A 10 mm potentiometer sits in a pocket in the servo's aluminium housing, open downward, and needs something to keep it there for good. Take the sensor's axis as centre and the housing's flat face round the pocket as z = 0.

Between the sensor and your part lies a soft silicone ring, 9.6 mm outside and 7 mm inside. When your part is flat against z = 0, the ring pushes back with 10 N. Two M1.6 x 3 cap screws, heads 3 mm across, go into the housing at radius 6.7 mm, opposite each other, on a line 44 degrees off the housing's length. Three solder lugs with wires come down through the middle, all within radius 3.1 mm.

The room round it is 13.2 mm wide, centred on the axis. Its nearer end wall is 6.8 mm away, with R2.1 corners. It vibrates in flight, so the screws are put in with medium thread locker. 1,500 a year.

The push is only 10 N and everything lies in one plane, so a flat piece of sheet will do. Laser cutting needs no tool at 1,500 a year, and stainless 304 needs no coating.

The shape is a ring, 10.4 mm outside and 7 mm inside, with two rounded ears for the screws. The ring backs the whole silicone cushion, and its hole clears the solder lugs by 0.4 mm. The ears have a 1.7 mm radius, enough for the 3 mm heads, and at 44 degrees they fit into the room's corners.

At 0.8 mm thick the highest bending is in the ring, midway between the screws. Each side is 1.7 mm wide and takes about 10 N mm, so 10 / 0.18 = 56 MPa, well below yield. It also leaves 2.2 mm of each screw in the housing. The screw holes are 1.8 mm, and the inner corners between ring and ears are rounded to 1 mm.

The model, in FreeCAD:

```python
"""Sensor retainer. Here z = 0 is its lower face, so the housing's flat face is at z = 0.8; the two screws lie along x."""

import FreeCAD as App
import Part
from FreeCAD import Vector

SCREW_CLEAR_D = 1.8
RETAINER_T, RETAINER_D, RETAINER_HOLE_D, RETAINER_EAR_R = 0.8, 10.4, 7, 1.7
RETAINER_SCREW_R = 6.7


def ears():
    x, r = RETAINER_SCREW_R, RETAINER_EAR_R
    outline = Part.Wire([
        Part.LineSegment(Vector(-x, -r, 0), Vector(x, -r, 0)).toShape(),
        Part.Arc(Vector(x, -r, 0), Vector(x + r, 0, 0), Vector(x, r, 0)).toShape(),
        Part.LineSegment(Vector(x, r, 0), Vector(-x, r, 0)).toShape(),
        Part.Arc(Vector(-x, r, 0), Vector(-x - r, 0, 0), Vector(-x, -r, 0)).toShape(),
    ])
    return Part.Face(outline).extrude(Vector(0, 0, RETAINER_T))


part = Part.makeCylinder(RETAINER_D / 2, RETAINER_T).fuse(ears()).removeSplitter()

# upright edges where the ears meet the disc
corners = [
    e for e in part.Edges
    if e.BoundBox.ZLength > RETAINER_T / 2
    and abs(e.CenterOfMass.x) < RETAINER_D / 2 - 0.1
    and abs(e.CenterOfMass.y) > 1
]
part = part.makeFillet(1, corners)

holes = [Part.makeCylinder(RETAINER_HOLE_D / 2, RETAINER_T + 2, Vector(0, 0, -1))]
for x in (-RETAINER_SCREW_R, RETAINER_SCREW_R):
    holes.append(Part.makeCylinder(SCREW_CLEAR_D / 2, RETAINER_T + 2, Vector(x, 0, -1)))

result = part.cut(holes)
Part.show(result)
```
